Closes the rear of a vehicle below the body, beside the towing gear, and carries a tail lamp. One part must serve left and right.

From the middle of the lower edge, on the outer face:
- Opening 608 mm wide. Above is the body's sill, underside 390 mm up, with M6 threads facing down at ±204 mm, 32 mm in from the face.
- At the outer end the side skirt's top edge takes up the corner, 46 mm inward from the end of the opening.
- Lamp 310 × 112 mm, centred 302 mm up, held from behind by two M5 screws 200 mm apart; one cable at its centre.
- Outside, 5 mm off the face, the bumper runs across from 95 to 175 mm up. It ends 33 mm short of the opening's outer end.
- Stones and spray; it must not rattle.
- 24 a year, removable with hand tools.

The sill's threads face down, so the panel needs a flange on top that is screwed from below. I fold it from 2 mm DC01, which bends cleanly and paints well.

The top flange is 48 mm deep, with 8 mm holes for the M6 screws so that the panel can be lined up. Under each screw's head goes an M6 washer 18 mm across: with the panel shifted by the full 1 mm, a 10.5 mm button head alone would keep only 0.25 mm of sheet on one side. An 18 mm flange along the bottom stiffens the free edge along its length and turns the sharp edge inward.

Both flanges stop 50 mm short of the ends. Outside, that clears the side skirt's edge by about 5 mm. I do the same at the inner end, and with the lamp in the middle the panel is symmetrical, so one drawing serves both sides.

It is 606.5 mm wide, leaving 0.75 mm at each end of the opening. The lamp needs two 5.5 mm holes and a 12 mm one for its cable.

Bare, the panel would rattle. It is held at its top edge only, and 2 mm sheet 390 mm high swings: under 1 g fore and aft the lower edge moves 154 N/m² × (0.39 m)⁴ / (8 × 140 N m) = 3.2 mm, and more when shaken at its own frequency of about 10 Hz, so it would knock on the bumper 5 mm away. I therefore glue two EPDM pads, 30 × 30 mm and 8 mm thick, to the painted outer face, 135 mm up at ±200 mm. They are 3 mm thicker than the gap, so the bumper presses the panel inward, by about 5 mm at its lower edge. At the pads' height, 255 mm below the top, 1 g moves the free sheet 154 N/m² × (0.255 m)² × (6 × 0.39² − 4 × 0.39 × 0.255 + 0.255²) m² / (24 × 140 N m) = 1.7 mm, less than those 3 mm, so the pads stay on the bumper. If a harder jolt lifts them, rubber comes back onto the bumper, not steel. To fit the panel, hold its lower edge inward until the pads are past the bumper's edge.

The part in build123d (millimetres):

```python
"""Tail skirt. Its origin lies at the middle of its lower outer edge, with y up and z outward."""

from build123d import *

HALF = 1080
SKIRT_Z = 210
DECK_Z = 600
SKIN = 2
ARCH_R = 270
SKIRT_SCREW = 100
SKIRT_SCREW_INSET = 32
TAIL_BAY = (470, HALF - 2)
DISH_Z = 503
LAMP_HOLES = 90
LAMP_Z = 1890
TAIL_LAMP_HOLES = 200
TAIL_LAMP_Z = 512
CLEAR = {3: 3.4, 4: 4.5, 5: 5.5, 6: 6.6, 8: 9, 10: 11, 12: 13.5, 16: 17.5}
X, Y, Z = Vector(1, 0, 0), Vector(0, 1, 0), Vector(0, 0, 1)
CUT = Mode.SUBTRACT


def middle(span):
    return (span[0] + span[1]) / 2


def width(span):
    return span[1] - span[0]


def grid(across, along, at=(0, 0)):
    """Four points at these spacings, or two if a spacing is 0."""
    return [(at[0] + u, at[1] + v) for u in sorted({-across / 2, across / 2}) for v in sorted({-along / 2, along / 2})]


def block(x, y, z, mode=Mode.ADD, corner=0, along=Axis.Z):
    """A box over three spans, with its edges along one axis rounded."""
    box = Solid.make_box(width(x), width(y), width(z), Plane((x[0], y[0], z[0])))
    add(box.fillet(corner, box.edges().filter_by(along)) if corner else box, mode=mode)


def holes(diameter, points, way, depth):
    """Holes that start at these points."""
    add([Solid.make_cylinder(diameter / 2, depth, Plane(Vector(p), z_dir=way)) for p in points], mode=CUT)


def outline(points, *rounds):
    """A polygon; rounds are (radius, numbers of corners)."""
    with BuildSketch() as sketch:
        Polygon(*points, align=None)
        for radius, corners in rounds:
            fillet([sketch.vertices().sort_by_distance(Vector(points[k]))[0] for k in corners], radius)
    return sketch.sketch


def beside(points, gap):
    """The polyline that runs this far to the left of another."""
    normals = [Z.cross(Vector(b) - Vector(a)).normalized() for a, b in zip(points, points[1:])]
    return [tuple(Vector(p) + (m + n) * gap / (1 + m.dot(n)))[:2] for p, m, n in zip(points, [normals[0], *normals], [*normals, normals[-1]])]


def folded(points, thick, radius):
    """Section of a folded sheet: the metal lies left of the points. radius is inside, one for all bends or one for each."""
    rounds, last = [], 2 * len(points) - 1
    for k, r in enumerate(radius if isinstance(radius, list) else [radius] * (len(points) - 2), 1):
        left = (Vector(points[k]) - Vector(points[k - 1])).cross(Vector(points[k + 1]) - Vector(points[k])).Z > 0
        rounds += [(r + thick * left, [k]), (r + thick * (not left), [last - k])]
    return outline([*points, *beside(points, thick)[::-1]], *rounds)


def skirt_screws(bay):
    return [bay[0] + SKIRT_SCREW, bay[1] - SKIRT_SCREW]


def lamp_holes(u, z=LAMP_Z, spacing=LAMP_HOLES):
    return [(CLEAR[5], grid(spacing, 0, (u, z))), (12, [(u, z)])]


bay = TAIL_BAY
pattern = lamp_holes(0, TAIL_LAMP_Z, TAIL_LAMP_HOLES)
window = None
arch = False
notch = 50

high, half = DECK_Z - SKIRT_Z, width(bay) / 2 - 0.75
section = [(0, 0), (0, high), (-48, high)] if arch else [(-18, 0), (0, 0), (0, high), (-48, high)]
with BuildPart() as part:
    extrude(Plane((0, 0, 0), x_dir=Z, z_dir=-X) * folded(section, SKIN, 2.5), half - notch, both=True)
    if notch:
        block((-half, half), (SKIN + 2.5, high - SKIN - 2.5), (-SKIN, 0))
    if not arch:
        holes(8, [(u - middle(bay), high, -SKIRT_SCREW_INSET) for u in skirt_screws(bay)], -Y, SKIN)  # for M6 screws with washers 18 across
    for d, points in [*pattern, *[(2 * ARCH_R, [(0, SKIRT_Z)])] * arch]:
        holes(d, [(u, z - SKIRT_Z) for u, z in points], -Z, SKIN)
    if window:
        block((-window[0] / 2, window[0] / 2), (DISH_Z - SKIRT_Z - window[1] / 2, DISH_Z - SKIRT_Z + window[1] / 2), (-SKIN, 0), CUT, 4)

# After painting, two EPDM pads of 30 x 30 x 8 are glued to the outer face, 135 up and 200 to each side: they press on the bumper
result = part.part
```
